This piece seats a guide rail and a gear rack on the drive-side beam of a robot track, over the middle of its length. The neighbouring pads begin 840.5 mm either side of its middle. x counts from the track's centre line, heights from the beam's top.

- **Beam:** hollow section from x = 250 to 400, as welded; its corners are rounded to 16, so its top is flat from 266 to 384.
- **Rail:** 45 wide, outer edge at x = 367.5, seat at 18; M12 screws every 105 mm, the first 52.5 from the middle.
- **Guide blocks:** their bodies reach x = 388, undersides at 27.5.
- **Racks:** 39 mm square, backs at x = 456, seat at 18; M8 screws at x = 468 every 125 mm, the first 62.5 from the middle; 8 mm dowels at 470 and 530.

Rail and rack must be parallel. A block presses with about 14 kN. The rack takes 9.6 kN along, 3.7 kN toward the rail and 3.4 kN up or down. 100 a year.

Parallelism asks for both seats in one piece, cut in one setting. A 200 × 30 bar of S355 is welded to the beam and stress-relieved with it. Only then is it milled and ground, so the 12 mm taken off at the seats also removes the distortion.

What stays between the seats is the shoulder for both. Beside the rail it is 25 high, 2.5 mm under the blocks. From x = 392, 4 mm outside their bodies, it keeps the full 30 and gives the rack a 12 mm shoulder.

The bar overhangs the beam by 80 mm. The beam's flat top ends at x = 384, under the 25 mm land. With the weld in the round corner left out of account, 3.4 kN at the tooth tips, 111 mm out, bends a 125 mm strip to about 29 MPa there, and to 20 MPa at the thinner seat; S355 bears both easily. The full-height land is 4.6 times as stiff as 18 mm would be. Three 6.6 mm holes in the land hold the overhang on props during milling.

It is 1,679 long, leaving 1 mm at the joints. Dowel holes are reamed through the racks once these are set.

CAD program (CadQuery, mm):

```python
"""Rack pad."""

import cadquery as cq

PAD_T, PAD_LAND, PAD_BAR = 18, 25, 30  # the seats, the shoulders that the blocks pass over, and the bar as it is welded on
RACK_PAD_X0, RACK_PAD_W = 280, 200
RAIL_X = 345
RAIL_W = 45
RAIL_EDGE = RAIL_X + RAIL_W / 2
RAIL_HOLES, RAIL_PITCH = (30, 22), 105  # two matched lengths a side, their joints staggered
RAIL_L = [count * RAIL_PITCH for count in RAIL_HOLES]
PAD_L = sum(RAIL_L)
PAD_SEAMS, PAD_GAP = (-PAD_L / 2, -8 * RAIL_PITCH, 8 * RAIL_PITCH, PAD_L / 2), 1
RAIL_SCREW_Y = [(i + 0.5) * RAIL_PITCH - PAD_L / 2 for i in range(sum(RAIL_HOLES))]
BLOCK_BODY_W = 86
MODULE = 4
RACKS = 5
RACK_L = 1000
RACK_SIZE = 39
PITCH_X = 491
RACK_BACK = MODULE - RACK_SIZE  # from the pitch line
RACK_Y = [(i - (RACKS - 1) / 2) * RACK_L for i in range(RACKS)]
RACK_HOLE_X = RACK_BACK + 12
RACK_HOLE_PITCH = 125
RACK_SCREWS = [(RACK_HOLE_X, (i - 3.5) * RACK_HOLE_PITCH) for i in range(8)]
RACK_DOWELS = [(RACK_HOLE_X, y) for y in (-470, 470)]
RACK_DOWEL_D = 8
CLEAR = {4: 4.5, 5: 5.5, 6: 6.6, 8: 9, 10: 11, 12: 13.5, 16: 17.5, 20: 22}
DOWEL_GRIP = 0.02  # a pressed dowel's hole is reamed so much under size, and the one that it slides into so much over


def on_racks(points):
    """Points of one rack, repeated for all, from the middle of the bed."""
    return [(PITCH_X + x, y0 + y) for y0 in RACK_Y for x, y in points]


def pad_middle(n):
    return (PAD_SEAMS[n] + PAD_SEAMS[n + 1]) / 2


def pad_ends(n):
    half = (PAD_SEAMS[n + 1] - PAD_SEAMS[n] - PAD_GAP) / 2
    return -half, half


def on_pad(n, points):
    """Those of the bed's points that lie on one length of pad, from its middle."""
    return [(x, y - pad_middle(n)) for x, y in points if PAD_SEAMS[n] < y < PAD_SEAMS[n + 1]]


RACK_PAD_X, RACK_EDGE, LAND_EDGE = (RACK_PAD_X0, RACK_PAD_X0 + RACK_PAD_W), PITCH_X + RACK_BACK, RAIL_X + BLOCK_BODY_W / 2 + 4
PAD_PROPS = [((LAND_EDGE + RACK_EDGE) / 2, y) for y in (-700, 0, 700)]  # the overhang is screwed to props while it is milled
n = 1

profile = [
    (RACK_PAD_X[0], 0),
    (RACK_PAD_X[1], 0),
    (RACK_PAD_X[1], PAD_T),
    (RACK_EDGE, PAD_T),
    (RACK_EDGE, PAD_BAR),
    (LAND_EDGE, PAD_BAR),
    (LAND_EDGE, PAD_LAND),
    (RAIL_EDGE, PAD_LAND),
    (RAIL_EDGE, PAD_T),
    (RACK_PAD_X[0], PAD_T),
]

pad = (
    cq.Workplane("XZ")
    .polyline(profile)
    .close()
    .extrude(pad_ends(n)[1], both=True)
    .faces(">Z")
    .workplane(origin=(0, 0, 0))
    .pushPoints(PAD_PROPS)
    .hole(CLEAR[6])
    .pushPoints(on_pad(n, [(RAIL_X, y) for y in RAIL_SCREW_Y]))
    .hole(12)
    .pushPoints(on_pad(n, on_racks(RACK_SCREWS)))
    .hole(8)
    .pushPoints(on_pad(n, on_racks(RACK_DOWELS)))
    .hole(RACK_DOWEL_D - DOWEL_GRIP)  # drilled and reamed through the racks, once these are set
)

result = pad
```
